Each foot of a walking toy is a tray, open on its outer side and below, with a roller and a small pawl on two posts. The tray needs closing so that neither can come off. Heights are from the floor, widths from the foot's centre line, in mm.
- Tray's outline: rounded bottom at height 1.5 (on the back wall only; the rim is open there, and the roller stands out), sides ±8 wide from 3.9 to 16, narrowing to ±4.9 at 22.5 and ending at 25. At the rim it has shrunk by 0.18 all round from draft.
- Posts on the centre line: 2.9 across at height 6 and 2.1 at height 15. They run 1.2 past the rim.
- A boss with a 1.8 pilot stands at height 21.5, flush with the rim.
- A push of 20 N on the roller is shared by both ends of its post.
- The same piece should fit left and right, front and rear: 1.2 million a year.

The posts are fixed at one end only, so this cover should hold their free ends as well as close the tray. A flat plate with two holes does both. They are 3.0 and 2.2 mm wide, and go right through, so the posts fill the full 1.2 mm thickness. The roller post's share, 10 N on 3 × 1.2 mm, is under 3 MPa.

The outline follows the foot, set in by 0.2 mm, so it lies flush with the drafted rim and no edge catches the coat. It is symmetrical about the centre line, and flat on both faces, so one piece fits all four feet either way round.

One screw through a 2.5 mm hole near the top holds it, while the posts keep it from turning. It is an injection moulding in ABS, gated at the upper edge.

The part in build123d (millimetres):

```python
"""Foot cover."""

import math
from build123d import *

SOLE_SLOPE = 18
RIB_DRAFT = 0.6
STOUT = 1.2  # a wall that carries posts
CLEAR_D = 2.5
LEG_X, LEG_T, SHANK, FOOT_HALF, FOOT_W, FOOT_Z, ANKLE_Z = 19.9, 1.5, 4.9, 8, 8.6, 1.3, 25  # shank and foot are half widths along y
FOOT_TOP = [(FOOT_HALF, 16, 3), (SHANK, 22.5, 3), (SHANK, ANKLE_Z, 1.5)]
ROLLER_R = 6
ROLLER_POST = 3
PAWL_Z = 15
PAWL_POST = 2.2
FOOT_SCREW_Z = 21.5


def sin(degrees):
    return math.sin(math.radians(degrees))


def cos(degrees):
    return math.cos(math.radians(degrees))


def both_sides(half):
    """The corners of a symmetric outline, from those on one side."""
    return [*half, *((-u, *rest) for u, *rest in half[::-1] if abs(u) > 0.01)]


def rounded(corners):
    """A flat outline from corners (u, v) or (u, v, radius)."""
    with BuildSketch() as shape:
        Polygon(*[corner[:2] for corner in corners], align=None)
        for corner in corners:
            if len(corner) > 2:
                fillet(shape.vertices().sort_by_distance(corner[:2])[0], corner[2])
    return shape.sketch.face()


def inset(face, wall):
    return Face(face.outer_wire().offset_2d(-wall))


def across(face, x0, x1, draft=RIB_DRAFT, edge=0):
    """A side-view outline drawn from x0 to x1, smaller toward x1; edge rounds its far end."""
    face = Plane.YZ.offset(x0) * face
    face = face if face.normal_at().X * (x1 - x0) > 0 else -face
    way = Vector(x1 - x0, 0, 0)
    body = Solid.extrude_taper(face, way, draft) if draft else Solid.extrude(face, way)
    return body.fillet(edge, body.faces().sort_by(Axis((0, 0, 0), way))[-1].edges()) if edge else body


def pin(y, z, x0, x1, d, draft=RIB_DRAFT):
    """A boss or core pin, d across at x0 and smaller toward x1."""
    at, length = Plane((x0, y, z), z_dir=(x1 - x0, 0, 0)), abs(x1 - x0)
    return Solid.make_cone(d / 2, d / 2 - length * math.tan(math.radians(draft)), length, at) if draft else Solid.make_cylinder(d / 2, length, at)


LEG_FLOOR = LEG_X + LEG_T
COVER_X = LEG_FLOOR + FOOT_W
COVER_OUT = COVER_X + STOUT
FOOT_POSTS = [(ROLLER_R, ROLLER_POST), (PAWL_Z, PAWL_POST)]


def foot_side():
    """The foot's outline. It follows the sole, and keeps the coat's pile off the roller."""
    return rounded(both_sides([(0, FOOT_Z, 4), (FOOT_HALF, under_foot(FOOT_HALF)), *FOOT_TOP]))


def under_foot(y):
    return FOOT_Z + y * sin(SOLE_SLOPE) / cos(SOLE_SLOPE)


with BuildPart() as cover:
    add(across(inset(foot_side(), 0.2), COVER_X, COVER_OUT, 0))
    add([pin(0, z, COVER_X, COVER_OUT, d, 0) for z, d in (*FOOT_POSTS, (FOOT_SCREW_Z, CLEAR_D))], mode=Mode.SUBTRACT)

result = cover.part
```
